A needle valve's stem turns and slides through this part, which also closes the bore of the O-ring below it. Take heights from the face that lies on the O-ring's backup ring: the steel bore is 12.4 mm and ends at 10.8 mm in a flat rim from 13.3 to 16 mm in diameter, and a screwed cap, 16.3 mm inside its thread, presses down at 12.8 mm with about 13 kN. The steel stem is 7.94 mm, with a 10 mm collar whose underside comes down to 6.1 mm, or 5.0 once the seat has worn, and whose top rises to 12.8. Oil at 690 bar pushes up with 4.9 kN, rain may reach the top, and the yearly need is 6,000.

A steel stem slides in it under side load from a hand, so I choose hard-drawn phosphor bronze, turned from bar.

The 12.35 mm sleeve fits the bore with 0.05 mm of play. Its 8 mm guide is 4.5 mm long, which stops just short of the collar's lowest position on a worn seat. Sleeve and guide are cut in one chucking to keep the stem central in its seal.

Above the guide, a 10.3 mm well gives the collar room to travel and holds grease against water. The sleeve wall there is about 1 mm: 4.9 kN on 36 mm² is 135 N/mm².

A flange of 15.8 × 2 mm passes through the cap's thread and rests on the rim. The cap clamps it there, so pressure cannot lift the gland and nothing needs adjusting.

CAD program (CadQuery, mm):

```python
"""Gland. Closes the seal's bore and guides the stem; the cap clamps its flange on the housing's neck"""

import cadquery as cq

SLEEVE_D, SLEEVE_L, FLANGE_D, FLANGE_T = 12.35, 10.8, 15.8, 2
GUIDE_D, GUIDE_L, WELL_D = 8, 4.5, 10.3  # the well, in which the stem's stop travels, is packed with grease

gland = (
    cq.Workplane("XY")
    .circle(SLEEVE_D / 2)
    .extrude(SLEEVE_L)
    .faces(">Z")
    .workplane()
    .circle(FLANGE_D / 2)
    .extrude(FLANGE_T)
    .faces(">Z")
    .workplane()
    .cboreHole(GUIDE_D, WELL_D, SLEEVE_L + FLANGE_T - GUIDE_L)
)

result = gland
```
